- Carries a 7 kg dispensing head in front of a column, on guides inside it.
- Datum: screw axis, in the plane of the block faces, at the lower blocks' middle; x right, y forward, z up, in mm, head raised.
- Four blocks at x ±31, z 0 and 54; M3 threads ±10 in x, ±7.5 in z.
- Screw: 8 mm. Nut: M12 × 1 nose 10 long, body 15 × 12. Force up to 400 N.
- Column slot, 76 wide, from z −187 to 77, at y 30; the front wall behind it leaves the inside free to y 29.
- Head's plate at y 51: M4 screws at (±31.5, −12.5) and (±12, 22), 4 mm dowels at (±31.5, −2).
- Stop pins at x ±8, from y −7 to −13, have faces at z 8 and −131. Travel: 2 up, 125 down.
- Nothing may hang below z −18, to spare fingers.
- 60 a year.

The head hangs outside the slot and the guides sit inside. So I split the carriage into a plate behind the slot and ribs that pass through it. It is milled from one block of 6061, which leaves no joint to creep.

The plate is 92 mm wide, 90 mm high and 10 mm thick. Two ribs, 9 mm thick, reach 41 mm forward with 2 mm to the slot on each side. Nine millimetres leaves 2.5 mm beside each dowel. The ribs run between the block screws, so a driver reaches all of them. A cross rib ties them and takes the middle two M4 screws.

The nut's lug is 12 mm high, which gives exactly the asked travel between the stop pins. The nut sits in a notch under it, flush with the lower edge. Above the lug, a groove 6.4 mm deep clears the screw.

The part in build123d (millimetres):

```python
"""Z carriage, drawn in the machine's coordinates: the brief's datum lies at (0, 131, 332), and y points backward."""

import math
from dataclasses import dataclass, replace
from functools import cache
from build123d import *

RIGHT = (1, 0, 0)
FRONT = (0, -1, 0)
UP = (0, 0, 1)
DOWN = (0, 0, -1)
SIDES = (-1, 1)
ADD, CUT = Mode.ADD, Mode.SUBTRACT
TRAVEL = {"y": (-2, 140), "x": (-190, 30), "z": (-125, 2), "plungers": (-0.5, 62), "nano": (-70, 1), "syringe": (-30, 0)}
FINGER_GAP = 25  # ISO 13854: what stays free under the head's carriage and carrier at the end of their travel
SPINE_Y = (144, 156)
RAIL_X = 31
Z_BLOCK_Z = (332, 386)
Z_THRUST_Z = 164
Z_CARRIAGE_Z, CARRIAGE_HALF, RIB_X, LUG_HALF, LUG_H = (Z_THRUST_Z + FINGER_GAP - TRAVEL["z"][0], 404), 46, (27, 36), 11, 12
NUT_L, NUT_NOTCH_HALF, CROSS_RIB_Z = 12, 15, (346, 362)  # the Z nut lies in a notch of its carriage
Z_LUG_Z = (Z_CARRIAGE_Z[0] + NUT_L, Z_CARRIAGE_Z[0] + NUT_L + LUG_H)
GROOVE_HALF, GROOVE_DEPTH = 9.4, 6.4  # where a lead screw passes its carriage
AXIS_H = 13
BACK_PLATE_Y = (70, 80)


def facing(way, points):
    """Places whose z axis points along way."""
    return [Location(Plane(p, z_dir=way)) for p in points]


def frame(origin, x_dir, z_dir):
    return Location(Plane(origin, x_dir=x_dir, z_dir=z_dir))


def about(middle, half):
    return middle - half, middle + half


def prism(axis, span, corners, mode=ADD):
    """Extrudes an outline along x, y or z. A corner is (u, v) on the other two axes, or (u, v, radius)."""
    low, high = sorted(span)
    plane = {"x": Plane.YZ.offset(low), "y": Plane.XZ.offset(-high), "z": Plane.XY.offset(low)}[axis]
    with BuildSketch(plane) as outline:
        Polygon(*[corner[:2] for corner in corners], align=None)
        for u, v, *radius in corners:
            if radius and radius[0]:
                fillet(outline.vertices().sort_by_distance((u, v, 0))[0], radius[0])
    extrude(outline.sketch, amount=high - low, dir=plane.z_dir, mode=mode)


def slab(x, y, z, mode=ADD, radius=0, axis="z"):
    """A block between limits, with its edges along axis rounded."""
    span, u, v = {"x": (x, y, z), "y": (y, x, z), "z": (z, x, y)}[axis]
    prism(axis, span, [(u[0], v[0], radius), (u[1], v[0], radius), (u[1], v[1], radius), (u[0], v[1], radius)], mode)


def mirrored(corners):
    """A whole outline from its right half."""
    return [*corners, *[(-u, *rest) for u, *rest in reversed(corners)]]


def turned(profile, places=(Location(),), mode=ADD):
    """Revolves a profile of (radius, z) about the z axis of each place."""
    solid = Solid.revolve(Face(Wire.make_polygon([(r, 0, z) for r, z in profile])), 360, Axis.Z)
    add([solid.moved(place) for place in places], mode=mode)


def bored(d, depth, places, lead_in=0):
    """Flat-bottomed or through holes, from each place down."""
    mouth = [(d / 2 + lead_in, 0), (d / 2, -lead_in)] if lead_in else [(d / 2, 0)]
    turned([(0, 0), *mouth, (d / 2, -depth), (0, -depth)], places, CUT)


def hexagon(across_flats, z, mode=ADD):
    with BuildSketch(Plane.XY.offset(z[0])) as section:
        RegularPolygon(across_flats / 2, 6, major_radius=False)
    extrude(section.sketch, amount=z[1] - z[0], mode=mode)


CAP, SUNK, PAN, GRUB = "ISO4762", "ISO10642", "ISO7045", "ISO4026"
METRIC = {2: (0.4, 1.6, 2.4, 3.8, 4, 1.6, 1.5), 2.5: (0.45, 2.05, 2.9, 4.5, 5, 2.1, 2), 3: (0.5, 2.5, 3.4, 5.5, 5.6, 2.4, 2.5),
          4: (0.7, 3.3, 4.5, 7, 8, 3.1, 3), 5: (0.8, 4.2, 5.5, 8.5, 9.5, 3.7, 4)}
DRILL_POINT = math.tan(math.radians(20))
DOWEL_D = 4
DOWEL_L = 12


@dataclass(frozen=True)
class Screws:
    """Like screws: each place lies where the head bears, with its z axis toward the driver."""
    standard: str
    d: float
    length: float
    places: list

    def on(self, *frames):
        return replace(self, places=[f * place for f in frames for place in self.places])

    def copies(self):
        return [place * make_screw(self.standard, self.d, self.length) for place in self.places]


def cleared(screws, counterbore=0, bevel=0):
    """Clearance holes, counterbored or countersunk by so much above the bearing face. A counterbore's rim may be bevelled."""
    _, _, hole, head, *_ = METRIC[screws.d]
    if screws.standard == SUNK:
        mouth = [(0, counterbore), (1.12 * screws.d + counterbore, counterbore), (hole / 2, hole / 2 - 1.12 * screws.d)]
    elif counterbore:
        r = head / 2 + 0.5
        rim = [(r + bevel, counterbore), (r, counterbore - bevel)] if bevel else [(r, counterbore)]
        mouth = [(0, counterbore), *rim, (r, 0), (hole / 2, 0)]
    else:
        mouth = [(0, 0), (hole / 2, 0)]
    turned([*mouth, (hole / 2, -screws.length), (0, -screws.length)], screws.places, CUT)


def threaded(d, depth, places):
    """Blind tapped holes, with the tap drill's run-out below the thread."""
    pitch, drill, *_ = METRIC[d]
    end = depth + 2 * pitch
    turned([(0, 0), (d / 2, 0), (d / 2, -depth), (drill / 2, -depth), (drill / 2, -end), (0, -end - drill / 2 * DRILL_POINT)], places, CUT)


def tapped(screws, through=0):
    """The threads for these screws: blind, or right through to so far past the tip."""
    if through:
        bored(screws.d, screws.length + through, screws.places)
    else:
        threaded(screws.d, screws.length + 1.6 * METRIC[screws.d][0], screws.places)


def reamed(d, depth, places):
    """Blind dowel holes, with a lead-in and the drill's run-out."""
    r, end, lead_in = d / 2 - 0.05, depth + 1, 0.3
    turned([(0, 0), (d / 2 + lead_in, 0), (d / 2, -lead_in), (d / 2, -depth), (r, -depth), (r, -end), (0, -end - r * DRILL_POINT)], places, CUT)


@dataclass(frozen=True)
class Guide:
    """A miniature profile rail and its block. Rail and block run along x and stand on z = 0."""
    width: float
    rail_h: float
    pitch: float
    first_hole: float
    head_z: float
    block_w: float
    block_l: float
    block_z: tuple
    holes: tuple

    def rail_holes(self, length):
        return [(self.first_hole + k * self.pitch, 0, self.head_z) for k in range(int((length - self.first_hole - 4) // self.pitch) + 1)]

    def block_holes(self, grip=0):
        return [(u * self.holes[0] / 2, v * self.holes[1] / 2, self.block_z[1] + grip) for u in SIDES for v in SIDES]


MGN12 = Guide(12, 8, 25, 10, 3.5, 27, 34.7, (3, 13), (15, 20))
NUT_THREAD = (12, 1)
Z_BLOCKS = [frame((s * RAIL_X, SPINE_Y[0], z), UP, FRONT) for s in SIDES for z in Z_BLOCK_Z]
Z_SCREW_Y = SPINE_Y[0] - AXIS_H
Z_NUT = frame((0, Z_SCREW_Y, Z_LUG_Z[0]), RIGHT, DOWN)
Z_BLOCK_SCREWS = Screws(CAP, 3, 10, facing(UP, MGN12.block_holes(6.8))).on(*Z_BLOCKS)
RIB_MID = sum(RIB_X) / 2
BACK_PLATE_SCREWS = Screws(CAP, 4, 16, facing(FRONT, [  # below and between the plunger rails, so that the carrier comes off whole
    (s * x, BACK_PLATE_Y[0] + 4.5, z) for s in SIDES for x, z in ((RIB_MID, Z_CARRIAGE_Z[0] + 5.5), (12, sum(CROSS_RIB_Z) / 2))]))
BACK_PLATE_DOWELS = facing(FRONT, [(s * RIB_MID, BACK_PLATE_Y[1], 330) for s in SIDES])


@cache
def make_screw(standard, d, length):
    _, _, _, cap, pan, pan_h, key = METRIC[d]
    r = d / 2
    heads = {CAP: [(r, 0), (cap / 2, 0), (cap / 2, 0.9 * d), (0.45 * cap, d), (0, d)],
             PAN: [(r, 0), (pan / 2, 0), (pan / 2, 0.45 * pan_h), (0.29 * pan, pan_h), (0, pan_h)],
             SUNK: [(r, -0.62 * d), (1.12 * d, 0), (0, 0)], GRUB: [(r, 0), (0, 0)]}
    top = heads[standard][-1][1]
    with BuildPart() as screw:
        turned([(0, -length), (0.38 * d, -length), (r, 0.12 * d - length), *heads[standard]])
        if standard == PAN:
            cross = about(0, 0.09 * d), about(0, 0.45 * d)
            slab(*cross, (top - 0.45 * d, top), CUT)
            slab(*cross[::-1], (top - 0.45 * d, top), CUT)
        else:
            hexagon({CAP: key, SUNK: 0.65 * d, GRUB: d / 2}[standard], (top - 0.45 * d, top), CUT)
    return screw.part


face, (inner, outer), (low, top) = Z_SCREW_Y - 10, RIB_X, Z_CARRIAGE_Z
with BuildPart() as carriage:
    slab(about(0, CARRIAGE_HALF), (face, Z_SCREW_Y), Z_CARRIAGE_Z)
    prism("y", (BACK_PLATE_Y[1], face), mirrored([(inner, CROSS_RIB_Z[0], 7.2), (inner, low), (outer, low), (outer, top), (inner, top),
                                                  (inner, CROSS_RIB_Z[1], 7.2)]))
    slab(about(0, NUT_NOTCH_HALF), (face, Z_SCREW_Y), (low - 8, Z_LUG_Z[0]), CUT, 7.2, "y")
    slab(about(0, LUG_HALF), (Z_SCREW_Y, Z_SCREW_Y + LUG_HALF), Z_LUG_Z)
    slab(about(0, GROOVE_HALF), (Z_SCREW_Y - GROOVE_DEPTH, Z_SCREW_Y), (Z_LUG_Z[1], top + 8), CUT, 3.2, "y")
    bored(NUT_THREAD[0], LUG_H, [Z_NUT])
    cleared(Z_BLOCK_SCREWS, 3.2)
    tapped(BACK_PLATE_SCREWS)
    reamed(DOWEL_D, DOWEL_L / 2, BACK_PLATE_DOWELS)

result = carriage.part
```
